- Connects like poles of two circuit boards that face each other 20 mm apart, and carries 50 A in bursts of seconds.
- Datum: midway between the boards and between the two contacts; z across the gap.
- Contacts: flat brass faces 17 mm across, one at x = 35, z = -8.5, the other at x = -35, z = 8.5.
- Each is joined by an M6 bolt that comes through the brass from outside, reaches 7.5 to 9.5 mm past the contact face and is tightened to 6 Nm. No tool or finger can hold anything inside the gap.
- Room: 12 mm to either side of the bolts' line.
- Vehicle use, damp air.
- 6,000 a year.

The contacts face opposite ways and lie 70 mm apart, so the natural shape is a Z: two flat feet and a riser in the middle.

Copper strip 18 x 1.52 mm covers the 17 mm contact faces and has 27 mm² of section. It is stamped and bent in a progressive die, then tinned. The inside bend radius is 2 mm, more than the thickness, so the copper doesn't crack.

Since nothing can be held in the gap, the thread has to belong to the part. Each foot has an 8.75 mm hole for a pressed-in M6 clinch nut on its inner side. Beside that hole 14 mm² of copper remains, or 3.6 A/mm² at 50 A.

The feet run 9 mm past the holes' centres, with corners cut by 2 mm. Their outer faces lie 17 mm apart, exactly on the two contacts, so tightening doesn't bend the boards.

CAD program (CadQuery, mm):

```python
"""Link. A Z of copper bar from a bush of one board to the like bush of the other."""

import cadquery as cq

STUD_X = 35
STANDOFF_L = 20
FLANGE_T = 1.5
LINK_W, LINK_T, LINK_R, LINK_END, LINK_CHAMFER = 18, 1.52, 2, 9, 2
CLINCH_HOLE = 8.75

reach, rise = STUD_X + LINK_END, (STANDOFF_L - LINK_T) / 2 - FLANGE_T
half_t = LINK_T / 2

link = (
    cq.Workplane("XZ")
    .polyline(
        [
            (reach, -rise - half_t),
            (-half_t, -rise - half_t),
            (-half_t, rise - half_t),
            (-reach, rise - half_t),
            (-reach, rise + half_t),
            (half_t, rise + half_t),
            (half_t, -rise + half_t),
            (reach, -rise + half_t),
        ]
    )
    .close()
    .extrude(LINK_W / 2, both=True)
)

# inside of the bends, then outside
link = (
    link.edges("|Y")
    .filter(lambda e: abs(e.Center().x) < LINK_T and abs(e.Center().z) < rise)
    .fillet(LINK_R)
)
link = (
    link.edges("|Y")
    .filter(lambda e: abs(e.Center().x) < LINK_T and abs(e.Center().z) > rise)
    .fillet(LINK_R + LINK_T)
)

link = link.edges("|Z").edges("<X or >X").chamfer(LINK_CHAMFER)
link = (
    link.faces(">Z")
    .workplane(origin=(0, 0, 0))
    .rarray(2 * STUD_X, 1, 2, 1)
    .hole(CLINCH_HOLE)
)

result = link
```
